For a magnetic temperature probe, design the small piece that touches the hot bearing and passes its temperature to a thermocouple. It should respond quickly and settle flat on the steel by itself.

Distances count inward from the probe's face. The housing guides the piece in a bore 4.3 mm across. From 2.9 to 4.9 mm deep the bore widens to a slot of 6.1 mm, which has to keep the piece captive. Free, it must stand 0.6 mm out of the face; pushed in, it may sink 0.4 mm below it.

A spring of 4.4 mm outside diameter and 0.35 mm wire pushes from behind with about 2 N. It bears 4.5 mm deep when the piece is flush. The thermocouple's two wires, 0.8 mm each, come through the spring, and their junction is brazed to the piece. Work reaches 180 °C. We need 4,000 a year.

Copper conducts heat quickly and brazes well. The shape is round and tiny, so it is turned from bar, then turned round, faced and drilled.

The shank is 4 mm across, with 0.15 mm of play all round in the guide, enough to settle on the steel. The length is 4.5 mm, from the face to the spring. A collar 5.5 mm across and 1 mm thick lies 3.5 to 4.5 mm deep when the piece is flush. In the slot it can therefore move 0.6 out and 0.4 in, and it cannot fall through the 4.3 mm bore. The spring presses on the collar's back.

A hole 2 mm across and 3 deep takes the two wires side by side. It leaves 1.5 mm of copper between junction and bearing. The cap weighs about 0.5 g, so it stores only 0.5 x 0.385 = 0.2 J/K and follows the work closely.

The model, in CadQuery:

```python
"""Contact cap."""

import cadquery as cq

CAP_D, CAP_L, CAP_COLLAR, CAP_BORE = 4, 4.5, (5.5, 1), (2, 3)


def make_contact_cap():
    """The thermocouple's junction is brazed into its bore."""
    return (
        cq.Workplane("XY")
        .circle(CAP_D / 2)
        .extrude(CAP_L)
        .faces(">Z")
        .workplane()
        .circle(CAP_COLLAR[0] / 2)
        .extrude(-CAP_COLLAR[1])
        .faces(">Z")
        .workplane()
        .hole(CAP_BORE[0], CAP_BORE[1])
    )


result = make_contact_cap()
```
